- Upper left body panel behind a helicopter's rotor, round the electronics and the root of the tail boom.
- Datum: x aft of the mast's axis, y outward from the centre plane, z above the ground, in mm.
- Frame: outer face at y = 34, with M3 threads at (x 117.5, z 274), (117.5, 313) and (256, 250). The first two screws also hold a side cover that lies on this panel at y = 47.
- The raised body of that cover ends at x = 112.5, and the lower hull ends at about z = 243. The cowl covers the top as far as x = 174.
- Fan: 40 mm square, mounted outside at x 160, z 303, with holes 32 apart. It blows inward.
- The 25 mm boom leaves at x 290, z 242, falling 5° aft.
- A sloping lid over the radio receiver, 23° down from x 172, z 336, has screws 38 and 91 down the slope, 27 and 26 out.
- 30 a year; removable by hand tools.

The panel is one half of a shell split at the centre plane, so it comes off sideways without disturbing the boom. Walls are 2 mm, or 1.8 mm through the sloping roof, and bottom and front stay open toward the neighbouring panels. At the rear the hollow ends at x = 284, behind an end wall 5 mm thick, which leaves at least 1.3 mm of skin round it. With a 2 mm end wall it would run on to x = 287, and where the outside turns steeply down at x = 286, only 0.6 to 1.0 mm would be left.

Screw loads go straight to the frame. Solid pillars 9 to 10 mm thick run from the wall to y = 34, so tightening cannot dent the skin. The rear screw's head is sunk to y = 38, while the two front pillars reach the surface under the side cover.

For the fan there is a 36.4 mm opening with four 2.3 mm pilot holes, 9 mm deep, in 7 mm posts behind the skin. The roof slopes at 23° to match the lid and has a hatch below it for the receiver's lead. It is also open under the cowl. A 27.5 mm passage leaves 1.25 mm round the boom, so the panel never rubs on it.

Powder-printed PA12 gives all these pillars and openings without a mould.

The part in CadQuery (millimetres):

```python
"""Left rear shell. Drawn as the right one and mirrored, so it lies at -Y: the brief's outward y is -Y here."""

import math
import cadquery as cq

SIDES = (-1, 1)
CLEAR = {2.2: 2.5, 2.5: 2.9, 3: 3.4, 4: 4.5}
PILOT = {2.2: 1.7, 3: 2.3}  # thread-forming screws in nylon
GAP = 0.3  # between printed modules
FRAME_Y, FRAME_T = 32, 2
FRAME_OUT = FRAME_Y + FRAME_T
BODY_Y = 47
WALL = 2
BOSS_D = 10
SEAT_D = 6.6
SEAT_Y = 38
COVER_REAR_SCREWS = [(117.5, 313), (117.5, 274)]
SLOPE_AT, SLOPE = (172, 336), 23
REAR_SHELL_ROWS = [(x, [(w - 2, 244), (w, 247), (w, z - c), (w - c, z)]) for x, w, z, c in
                   [(113, BODY_Y, SLOPE_AT[1], 3), (165, BODY_Y, SLOPE_AT[1], 3), (SLOPE_AT[0], BODY_Y, SLOPE_AT[1], 5),
                    *[(x, w, SLOPE_AT[1] - (x - SLOPE_AT[0]) * math.tan(math.radians(SLOPE)), 6) for x, w in [(190, BODY_Y), (264, 41), (280, 36)]], (286, 32, 285, 6), (289, 27, 277, 6)]]
REAR_SHELL_SCREW = (256, 250)
FAN_AT = (160, 303)
FAN_PITCH = 32
FAN_BORE = 37.4
LID_SCREWS = [(38, 27), (91, 26)]
HATCH = (16, 100, 20)
BOOM_AT = (290, 0, 242.3)
BOOM_SLOPE = 5
BOOM_D = (25, 28)


def block(x, y, z):
    return cq.Workplane("XY", origin=(x[0], y[0], z[0])).box(x[1] - x[0], y[1] - y[0], z[1] - z[0], centered=False)


def pegs(spots, y, d, length):
    """Cylinders from the given y towards +Y, or towards -Y with a negative length."""
    return cq.Workplane("XZ", origin=(0, y, 0)).pushPoints(spots).circle(d / 2).extrude(-length)


def inset(points, gaps):
    """The polygon with each edge moved inward by its gap."""
    lines = []
    for a, b, gap in zip(points, points[1:] + points[:1], gaps):
        u, v = (a[1] - b[1]) / math.dist(a, b), (b[0] - a[0]) / math.dist(a, b)
        lines.append((u, v, u * a[0] + v * a[1] + gap))
    return [((c * e - f * b) / (a * e - d * b), (a * f - d * c) / (a * e - d * b)) for (a, b, c), (d, e, f) in zip(lines[-1:] + lines, lines)]


def skin(rows, wall=0, opening=""):
    """A faceted body through its rows. With wall: the room inside, which runs out through the sides named in opening."""

    def gap(side):
        return -0.6 if side in opening else wall

    wires = []
    for k, (x, half) in enumerate(rows):
        points = half + [(-y, z) for y, z in half[::-1]]
        if wall:
            flank = [wall] * (len(half) - 1)
            points = inset(points, flank + [gap("top")] + flank + [gap("bottom")])
            x += gap("front") * (k == 0) - gap("rear") * (k == len(rows) - 1)
        wires.append(cq.Wire.makePolygon([cq.Vector(x, y, z) for y, z in points], close=True))
    return cq.Workplane(obj=cq.Solid.makeLoft(wires, True))


BOOM = cq.Location(BOOM_AT, (0, 1, 0), BOOM_SLOPE)
LID = cq.Plane(cq.Location((SLOPE_AT[0], 0, SLOPE_AT[1]), (0, 1, 0), SLOPE))

FAN_SCREWS = [(FAN_AT[0] + i * FAN_PITCH / 2, FAN_AT[1] + j * FAN_PITCH / 2) for i in SIDES for j in SIDES]

room = (
    skin(REAR_SHELL_ROWS[:-1], WALL, "bottom front")  # ends at x = 284, as the steep rear end would leave too thin a skin
    .cut(pegs(COVER_REAR_SCREWS, FRAME_OUT, BOSS_D - 1, 20))
    .cut(pegs([REAR_SHELL_SCREW], FRAME_OUT, BOSS_D, 20))
    .cut(pegs(FAN_SCREWS, BODY_Y - 9, 7, 20))
    .cut(cq.Workplane(LID).pushPoints(LID_SCREWS).circle(7 / 2).extrude(-9))
)

hatch = cq.Workplane(LID).center(sum(HATCH[:2]) / 2, 0).box(HATCH[1] - HATCH[0], 2 * HATCH[2], 8)
boom = cq.Workplane("YZ", origin=(-20, 0, 0)).circle((BOOM_D[0] + 2.5) / 2).extrude(30).val().moved(BOOM)

shell = (
    skin(REAR_SHELL_ROWS)
    .cut(room)
    .cut(block((-500, 500), (-200, GAP / 2), (0, 500)))  # leaves the half at +Y, short of the seam
    .cut(block((110, 160), (0, 36), (332, 340)))  # open under the cowl
    .cut(hatch)
    .cut(cq.Workplane(obj=boom))
    .cut(pegs([FAN_AT], BODY_Y, FAN_BORE - 1, -3))
    .cut(pegs(FAN_SCREWS, BODY_Y, PILOT[3], -10))
    .cut(pegs(COVER_REAR_SCREWS, FRAME_OUT, CLEAR[3], 20))
    .cut(cq.Workplane(LID).pushPoints(LID_SCREWS).circle(PILOT[3] / 2).extrude(-10))
    .cut(pegs([REAR_SHELL_SCREW], FRAME_OUT, CLEAR[3], 40))
    .cut(pegs([REAR_SHELL_SCREW], SEAT_Y, SEAT_D, 40))
)

result = shell.mirror("XZ")
```
